Body of a foot-mounted vibration motor, 3,000 a year. Origin on the mounting plane at mid-length; x along the shaft, y across, z up.

- Shaft axis: z = 79.
- Stator: 85.09 diameter, x = ±24; M4 key screw from below at x = 20.
- End shields: 94 square at x = ±52.5, spigots 84.97 x 4; M6 on a 76 square; M4 at (28.5, 40) and (-28.5, -40) from the axis, seen from outside.
- Machine bolts: M12 on 65 x 140 and 90 x 125, M10 on 115 x 135.
- Below: lid 95 x 85 x 6.6, hollow inside, M6 on 78 x 68, with a pry tab 10 wide and 3 long at y = 22 on its +x end; terminal board at z = 27, M4 at (-12, -11) and (4, -11); earth M4 at (24, -30, 18); capacitor 28 x 55 along x at (1, 19.5, 19), bedded in potting resin that fills the box above z = 28; 7 mm lead sleeve at (-35, -11); M16 x 1.5 cable entry, +x end, z = 18.

Each shield brings 1.4 kN, turning at 49 Hz. Keep it light.

The load turns at 49 Hz and the body must be light, so it is aluminium A356, gravity die cast with drafted walls and filleted ribs. Sole, foot tops, ends and bore are then milled.

The bore is 85.00, which grips the stator by 0.09 when it is shrunk in. It is cut from one end and stops at x = -24 on a shoulder of 83 diameter, which locates the stack. The -x end's own spigot seat is only 5 deep.

The feet are 26 thick and faced parallel to the sole, so bolt heads sit square. Pockets 17 deep from below thin the heaviest metal. The three bolt patterns leave about 2 between neighbouring holes, which can't be helped.

The space between feet and barrel becomes the terminal box. It has bosses for the board and the earth screw, and two saddles for the capacitor. The lid sits in a recess 7.5 deep, so it stays above the mounting plane.

The model, in CadQuery:

```python
"""Housing."""

from math import radians, sqrt, tan
import cadquery as cq

AXIS_H = 79
SQUARE, CORNER_R = 94, 14
HEIGHT = AXIS_H + SQUARE / 2
FACE_X, FLANGE_X, RIB_X = 52.5, 38, 6
BARREL_D, PAD_Y = 95, 17
SKIRT_Y, SKIRT_LEAN = 40, 24
BOX_X, LEG_Y = 51, 45
FOOT_L, WIDTH, FOOT_Y, FOOT_H = 136, 160, 45, 26
BLEND, ROOT_R, EDGE_R, FOOT_EDGE_R = 3, 2.5, 1.5, 2.5
DRAFT, LEAST_DRAFT = 2, 1.5
STOCK, FOOT_STOCK = 1.5, 0.9  # left on the casting for machining
FACING_R, FACING_H = 25, 5  # the feet are faced parallel to the sole; the cutter leaves a low wedge beside each leg
MOUNT_HOLES = [(65, 140, 12.5), (90, 125, 12.5), (115, 135, 10.5)]  # along, across, diameter: for M12 and M10 bolts
MOUNT_CHAMFER, MOUNT_CHAMFER_ANGLE = 0.5, 118
POCKET_L, POCKET_W, POCKET_H, POCKET_PITCH = 19, 24, 17, (25, 124)  # under the feet
BORE_D, STOP_D = 85, 83  # seat of the stator and of both shields, and the shoulder that stops the stator
COVER_SCREW_PITCH = 76
SHIELD_SCREWS = [(28.5, 40), (-28.5, -40)]
SHIELD_TAP_DEPTH, FLANGE_TAP_DEPTH = 9.5, 17.5
CAVITY_L, CAVITY_W, LID_BOSS_R = 84, 72, 8.5
SEAT_Z, LID_PLAY, LID_TAP_DEPTH = 7.5, 0.5, 12
LID_L = 95
LID_W = 85
LID_R = 8
PRY_Y = 22
PRY_NOTCH_W = 16
LID_SCREW_PITCH = (78, 68)
GLAND_Z, GLAND_PAD_D, GLAND_TAP_DEPTH = 18, 22, 14  # cable entry M16 x 1.5; a socket passes under the shield
BOARD_AT = (-4, -11)
BOARD_T = 9
TERMINAL_Z = 18
BOARD_BOSS_D = 8
STUD_PITCH = 16
BOARD_Z = TERMINAL_Z + BOARD_T
M4_TAP_DEPTH = 7
EARTH_AT, EARTH_BOSS_R = (24, -30), 5.5
RESIN_Z = GLAND_Z + 10  # poured with the feet up, it stops 2 short of the cable entry and leaves the board free
PASSAGE_AT, PASSAGE_D = (-35, -11), 6.8  # for the winding leads
CAP_D, CAP_L, CAP_AT = 28, 55, (1, 19.5, 19)
SADDLE_W, SADDLE_PITCH = 4, 32  # two ribs that seat the capacitor
SPIGOT_H = 4
LAM_T, LAMS = 0.5, 96
STACK_X = LAMS * LAM_T / 2
NOTCH_R = BORE_D / 2 - 1.5
SET_SCREW_X = 20
CHAMFER = 0.5
PITCH = {4: 0.7, 6: 1, 12: 1.5, 16: 1.5}


def slope(angle):
    return tan(radians(angle))


def corners(along, across):
    return [(i * along / 2, j * across / 2) for i, j in ((1, 1), (-1, 1), (-1, -1), (1, -1))]


# End faces, seen from outside
ENDS = [cq.Plane((i * FACE_X, 0, AXIS_H), (0, i, 0), (i, 0, 0)) for i in (1, -1)]
COVER_SCREWS = corners(COVER_SCREW_PITCH, COVER_SCREW_PITCH)
BORE_DEPTHS = (FACE_X + STACK_X, SPIGOT_H + 1)
LID_SCREWS = corners(*LID_SCREW_PITCH)
BOARD_SCREWS = [(i * STUD_PITCH / 2, 0) for i in (-1, 1)]
GLAND = cq.Plane((FACE_X, 0, GLAND_Z), (0, 1, 0), (1, 0, 0))
BARREL = cq.Workplane("YZ", origin=(-FACE_X, 0, AXIS_H)).circle(BARREL_D / 2).extrude(2 * FACE_X)
RUN_OUT = sqrt(FACING_R**2 - (FACING_R - LEG_Y + SKIRT_Y) ** 2)
FACING_X = (FLANGE_X - RUN_OUT, BOX_X + RUN_OUT)  # between these the facing cutter stands back from a leg


def rounded(along, across, r):
    """Sketch of a rectangle with round corners."""
    return cq.Sketch().rect(along, across).vertices().fillet(r)


def foot_top(y):
    """As cast, with stock and draft."""
    return FOOT_H + FOOT_STOCK + (WIDTH / 2 - abs(y)) * slope(LEAST_DRAFT)


def skirt(z):
    """Half the width of the sloping wall between foot and barrel."""
    return SKIRT_Y - (z - FOOT_H) * slope(SKIRT_LEAN)


def scoop():
    """The hollow between middle rib and flange, whose floor is barrel and skirt."""
    out, top, low = WIDTH / 2, HEIGHT + 10, FOOT_H - 10
    near, far = SQUARE / 2 * slope(DRAFT), (out - SQUARE / 2) * slope(DRAFT)
    plan = (
        cq.Workplane("XY")
        .polyline([(RIB_X + near, 0), (RIB_X - far, -out), (FLANGE_X + far, -out), (FLANGE_X - near, 0)])
        .close()
        .extrude(top)
    )
    hollow = (
        cq.Workplane("YZ")
        .polyline([(-PAD_Y + 1, top), (-out, top), (-out, low), (-skirt(low), low), (-skirt(AXIS_H), AXIS_H),
                   (-PAD_Y - 3, HEIGHT - 10)])
        .close()
        .extrude(FACE_X)
        .cut(BARREL)
        .edges("|X")
        .filter(lambda e: low + 1 < e.Center().z < top - 1)
        .fillet(BLEND)
        .intersect(plan)
    )
    return (
        hollow.faces("%PLANE")
        .filter(lambda f: abs(f.normalAt().x) > 0.9)
        .edges()
        .filter(lambda e: e.Center().y > -SQUARE / 2 - 5 and low + 1 < e.Center().z < top - 1)
        .fillet(ROOT_R)
    )


def scoop_rims(part, side):
    """The edges where the scoop's two walls meet the side at y = -side, or the top."""
    return (
        part.faces("%PLANE")
        .filter(lambda f: 0.9 < abs(f.normalAt().x) < 0.9999)
        .edges()
        .filter(lambda e: e.Center().y < 0.01 - side or e.Center().z > HEIGHT - 0.01)
    )


def housing_quarter():
    low, hollow = FOOT_H - 5, scoop()

    root = FOOT_Y - (FOOT_L / 2 - BOX_X) * slope(DRAFT)
    below_top = (
        cq.Workplane("YZ")
        .polyline([(0, -STOCK), (0, foot_top(0)), (-WIDTH, foot_top(WIDTH)), (-WIDTH, -STOCK)])
        .close()
        .extrude(FOOT_L)
    )
    foot = (
        cq.Workplane("XY", origin=(0, 0, -STOCK))
        .polyline([(0, 0), (0, -WIDTH / 2), (FOOT_L / 2, -WIDTH / 2), (FOOT_L / 2, -FOOT_Y), (BOX_X, -root), (BOX_X, 0)])
        .close()
        .extrude(AXIS_H)
        .edges("|Z")
        .filter(lambda e: e.Center().x > BOX_X + 1)
        .fillet(BLEND)
        .intersect(below_top)
        .faces(">Z")
        .edges()
        .filter(lambda e: e.Center().y < -SKIRT_Y and e.Center().x > 1)
        .fillet(FOOT_EDGE_R)
    )

    leg = (
        cq.Workplane("XY", origin=(FLANGE_X - 7, -LEG_Y, low))
        .box(BOX_X - FLANGE_X + 7, LEG_Y, 22, centered=False)
        .edges("|Z and >X and <Y")
        .fillet(BLEND)
        .cut(hollow)
    )
    leg = scoop_rims(leg, LEG_Y).fillet(EDGE_R)

    quarter = (
        cq.Workplane("XY", origin=(0, -SQUARE / 2, AXIS_H - SQUARE / 2))
        .box(FACE_X + STOCK, SQUARE / 2, SQUARE, centered=False)
        .edges("|X and <Y")
        .fillet(CORNER_R)
        .cut(hollow)
    )
    quarter = scoop_rims(quarter, SQUARE / 2).fillet(EDGE_R)
    skirt_wall = (
        cq.Workplane("YZ")
        .polyline([(0, low), (0, low + 30), (-skirt(low + 30), low + 30), (-skirt(low), low)])
        .close()
        .extrude(BOX_X - BLEND)
    )
    quarter = quarter.union(skirt_wall).union(leg).union(foot)

    # Blends at the foot of the rib, and where skirt and leg meet the foot
    rib_end = cq.Vector(0, -skirt(AXIS_H - SQUARE / 2), AXIS_H - SQUARE / 2)
    skirt_end = cq.Vector(FLANGE_X / 2, -SKIRT_Y, foot_top(SKIRT_Y))
    return (
        quarter.edges("|X")
        .filter(lambda e: (e.Center() - rib_end).Length < RIB_X)
        .fillet(EDGE_R)
        .edges("|X")
        .filter(lambda e: (e.Center() - skirt_end).Length < BLEND)
        .fillet(EDGE_R)
    )


def cavity_plan():
    """Opening of the terminal box, round its four screw bosses."""
    return (
        cq.Sketch()
        .rect(CAVITY_L, CAVITY_W)
        .push(LID_SCREWS)
        .circle(LID_BOSS_R, mode="s")
        .clean()
        .reset()
        .vertices(">X or <X or >Y or <Y")
        .fillet(ROOT_R)
    )


def drafted_boss(along, across, r, height):
    """A rounded block that widens upward by the draft."""
    grow = height * slope(DRAFT)
    wide = rounded(along + 2 * grow, across + 2 * grow, r + grow)
    return (
        cq.Workplane("XY")
        .placeSketch(rounded(along, across, r), wide.moved(cq.Location(cq.Vector(0, 0, height))))
        .loft()
    )


def terminal_cavity():
    wall, top = 4.5, AXIS_H - BARREL_D / 4
    section = (
        cq.Workplane("YZ", origin=(-BOX_X, 0, 0))
        .polyline([(-skirt(0) + wall, 0), (skirt(0) - wall, 0), (skirt(top) - wall, top), (-skirt(top) + wall, top)])
        .close()
        .extrude(2 * BOX_X)
        .cut(BARREL)
        .edges("|X")
        .edges(">Z")
        .fillet(BLEND)
    )
    cavity = (
        cq.Workplane("XY", origin=(0, 0, SEAT_Z - STOCK))
        .placeSketch(cavity_plan())
        .extrude(AXIS_H / 2, taper=DRAFT)
        .intersect(section)
    )
    # Bosses for the terminal board, saddles for the capacitor, and the earth boss
    board_bosses = (
        cq.Workplane("XY", origin=(*BOARD_AT, BOARD_Z))
        .pushPoints(BOARD_SCREWS)
        .circle(BOARD_BOSS_D / 2)
        .extrude(20, taper=-DRAFT)
    )
    cavity = cavity.cut(board_bosses)
    saddle = drafted_boss(SADDLE_W, CAVITY_W / 2, EDGE_R, 20)
    for i in (-1, 1):
        cavity = cavity.cut(
            saddle.translate((CAP_AT[0] + i * SADDLE_PITCH / 2, CAP_AT[1] - CAP_D / 2 + CAVITY_W / 4, BOARD_Z))
        )
    capacitor = (
        cq.Workplane("YZ", origin=(CAP_AT[0] - CAP_L / 2, CAP_AT[1], CAP_AT[2])).circle(CAP_D / 2).extrude(CAP_L)
    )
    earth_boss = drafted_boss(30, 20, EARTH_BOSS_R, 30).translate(
        (EARTH_AT[0] - EARTH_BOSS_R + 15, EARTH_AT[1] + EARTH_BOSS_R - 10, TERMINAL_Z)
    )
    return cavity.union(capacitor).cut(earth_boss)


def housing_casting():
    """The housing as it leaves the die, with stock on sole, feet, ends, bore and lid seat."""
    pocket = (
        cq.Workplane("XY", origin=(0, 0, -STOCK))
        .placeSketch(rounded(POCKET_L, POCKET_W, BLEND + 1))
        .extrude(POCKET_H + STOCK, taper=DRAFT)
        .faces(">Z")
        .edges()
        .fillet(ROOT_R)
    )
    gland_pad = (
        cq.Workplane(GLAND)
        .workplane(offset=STOCK - 4)
        .circle(GLAND_PAD_D / 2 + 4 * slope(2 * DRAFT))
        .extrude(4, taper=2 * DRAFT)
    )
    lid_seat = (
        cq.Workplane("XY", origin=(0, 0, -STOCK))
        .placeSketch(rounded(LID_L - STOCK, LID_W - STOCK, LID_R))
        .extrude(SEAT_Z, taper=DRAFT)
    )
    casting = housing_quarter().mirror("XZ", union=True).mirror("YZ", union=True).union(gland_pad)
    for x, y in corners(*POCKET_PITCH):
        casting = casting.cut(pocket.translate((x, y, 0)))
    casting = casting.cut(lid_seat).cut(terminal_cavity())
    mouth, depth = STOP_D / 2 - 1, FACE_X + STOCK
    for end in ENDS:
        casting = casting.cut(
            cq.Workplane(end).workplane(offset=STOCK).circle(mouth).extrude(-depth, taper=LEAST_DRAFT)
        )
    return casting


def tapped_holes(part, plane, points, size, depth):
    """Tapped holes from the plane downward, plain at the major diameter, and their pilots two pitches deeper."""
    for d, h in ((size, depth), (size - PITCH[size], depth + 2 * PITCH[size])):
        part = part.cut(cq.Workplane(plane).pushPoints(points).circle(d / 2).extrude(-h))
    return part


def below(x, y, z):
    """A plane seen from under the housing."""
    return cq.Plane((x, y, z), (1, 0, 0), (0, 0, -1))


# Sole, end faces and bore
housing = housing_casting().cut(
    cq.Workplane("XY", origin=(0, 0, -STOCK - 1)).rect(FOOT_L + 2, WIDTH + 2).extrude(STOCK + 1)
)
for end, depth in zip(ENDS, BORE_DEPTHS):
    face = cq.Workplane(end)
    housing = (
        housing.cut(cq.Workplane(end).rect(SQUARE + 2, SQUARE + 2).extrude(STOCK + 1))
        .copyWorkplane(face)
        .cskHole(BORE_D, BORE_D + 2 * CHAMFER, 90, depth)
        .copyWorkplane(face)
        .circle(STOP_D / 2)
        .cutBlind(-FACE_X)
    )
    housing = tapped_holes(housing, end, COVER_SCREWS, 6, FLANGE_TAP_DEPTH)
    housing = tapped_holes(housing, end, SHIELD_SCREWS, 4, SHIELD_TAP_DEPTH)

# Tops of the feet, and mounting holes
facing = (
    cq.Workplane("XY", origin=(0, LEG_Y + FACING_R, FOOT_H))
    .rect(WIDTH, 2 * FACING_R)
    .extrude(FACING_H)
    .union(
        cq.Workplane("XY", origin=(0, SKIRT_Y + FACING_R, FOOT_H))
        .slot2D(2 * FACING_X[0] + 2 * FACING_R, 2 * FACING_R)
        .extrude(FACING_H)
    )
    .union(
        cq.Workplane("XY", origin=(0, SKIRT_Y + FACING_R, FOOT_H))
        .pushPoints([(-FACING_X[1], 0), (FACING_X[1], 0)])
        .circle(FACING_R)
        .extrude(FACING_H)
    )
)
housing = housing.cut(facing).cut(facing.mirror("XZ"))
for along, across, d in MOUNT_HOLES:
    housing = (
        housing.copyWorkplane(cq.Workplane("XY", origin=(0, 0, FOOT_H)))
        .pushPoints(corners(along, across))
        .cskHole(d, d + 2 * MOUNT_CHAMFER, MOUNT_CHAMFER_ANGLE, FOOT_H)
    )

# Terminal box
housing = housing.cut(
    cq.Workplane("XY")
    .placeSketch(rounded(LID_L + 2 * LID_PLAY, LID_W + 2 * LID_PLAY, LID_R + LID_PLAY))
    .extrude(SEAT_Z)
).cut(cq.Workplane("XY", origin=(BOX_X, PRY_Y, 0)).rect(PRY_NOTCH_W, PRY_NOTCH_W).extrude(SEAT_Z))
housing = tapped_holes(housing, below(0, 0, SEAT_Z), LID_SCREWS, 6, LID_TAP_DEPTH)
housing = tapped_holes(housing, below(*EARTH_AT, TERMINAL_Z), [(0, 0)], 4, M4_TAP_DEPTH)
housing = tapped_holes(housing, below(*BOARD_AT, BOARD_Z), BOARD_SCREWS, 4, M4_TAP_DEPTH)
housing = housing.cut(cq.Workplane("XY", origin=(*PASSAGE_AT, BOARD_Z)).circle(PASSAGE_D / 2).extrude(20))
housing = tapped_holes(housing, below(SET_SCREW_X, 0, RESIN_Z), [(0, 0)], 4, AXIS_H - NOTCH_R - RESIN_Z)
housing = housing.cut(cq.Workplane(GLAND).circle(GLAND_PAD_D / 2 + 1).extrude(STOCK + 1))
housing = tapped_holes(housing, GLAND, [(0, 0)], 16, GLAND_TAP_DEPTH)

result = housing
```
